Two hydraulic inlets stand out from each side wall of a demolition grapple's head, where rubble and beams strike them from below and from both sides. A guard is needed for each wall.

Datum: the centre of the larger inlet, on the wall's outer face.

- Larger inlet block: 45 mm wide, 50 mm proud, reaching 23 mm below and 45 mm above its centre along its own axis.
- Smaller one: centred 159 mm along the wall and 8 mm higher; 40 mm wide, 43 mm proud, 19 mm below and 38 mm above.
- Both axes lean 25° from upright, toward the smaller block's side. Hoses arrive from above along them and must stay free. The smaller hose's nut, 27 mm across flats, lies 46 to 63 mm above its block's centre along the axis, which stands 21.5 mm off the wall.
- The wall's foot is 56 mm below the datum, and its end 227 mm along on the smaller block's side. A drain notch, 24 mm wide and 12 mm high, is cut into the foot, centred 45 mm along on the other side.
- 300 a year.

Blows come from below and from the sides, while the hoses come from above. That calls for a tray with its ends turned up and its top open.

One strip of 10 mm S355 does it, 95 mm wide, laser-cut and bent twice on the press brake. Three welded pieces would put seams at the corners, where the blows land. The strip stands edge-on to the wall and is welded there, so it reaches 45 mm beyond the larger block. It crosses the upper part of the drain notch and leaves at least 4.7 mm open below, so the lower weld stops on either side of the notch.

The floor measures 240 mm between its outside corners, enough to pass under both blocks. The wings rise at 68°, to about the height of the blocks' tops; the one beside the larger block is 98 mm long, the one beside the smaller block 80 mm. The inside bend radius is 35 mm. The lower corner of the smaller block sits in one bend with about 4 mm of clearance, but its upper corner clears the wing by only 1.9 mm. A wing bent 1° too steep takes 1.2 mm of that, so the guard is tried against the blocks before it is welded.

The wing beside the smaller block is shorter so that a spanner reaches that hose's nut. At 98 mm it would reach the nut's top, 18 to 21 mm from the axis, where an open spanner for 27 mm needs about 28 mm. At 80 mm it frees the upper 14 mm of the nut for a spanner about 12 mm thick and still covers the block's side. The same guard fits both walls, with its shorter wing always at the smaller block.

The model, in CadQuery:

```python
"""Port guard.

The origin is the middle of the floor's underside, halfway across the strip. On the head it lies 63 mm along from the
larger inlet's centre toward the smaller inlet, 45 mm below that centre and 47.5 mm out from the wall.
X runs along the wall toward the smaller inlet and Z up; the guard is then tilted by 4°, with the smaller inlet's end higher.
"""

import math
import cadquery as cq

GUARD_HALF = 120
GUARD_WING = 98
GUARD_SHORT_WING = 80  # beside the smaller inlet, so that a spanner reaches its hose's nut
GUARD_ANGLE = 68
GUARD_R = 35
GUARD_T = 10
GUARD_W = 95


def polar(r, angle, at=(0, 0)):
    return (at[0] + r * math.cos(math.radians(angle)), at[1] + r * math.sin(math.radians(angle)))


def tan(angle):
    return math.tan(math.radians(angle))


def bent_section(half, left_wing, right_wing, angle, thickness):
    """The sharp corners of a strip whose underside lies on y = 0, with both ends bent up; half and the wings are measured to the outside corner."""
    inside = (half - thickness * tan(angle / 2), thickness)
    ends = [polar(wing, angle, (half, 0)) for wing in (left_wing, right_wing)]
    left, right = [[(half, 0), end, polar(thickness, angle + 90, end), inside] for end in ends]
    return right + [(-x, y) for x, y in reversed(left)]


guard = (
    cq.Workplane("XZ")
    .polyline(bent_section(GUARD_HALF, GUARD_WING, GUARD_SHORT_WING, GUARD_ANGLE, GUARD_T))
    .close()
    .extrude(GUARD_W / 2, both=True)
)
# the insides of the bends, then the outsides
guard = guard.edges("|Y").edges(">>Z[1]").fillet(GUARD_R)
guard = guard.edges("|Y").edges("<Z").fillet(GUARD_R + GUARD_T)

result = guard
```
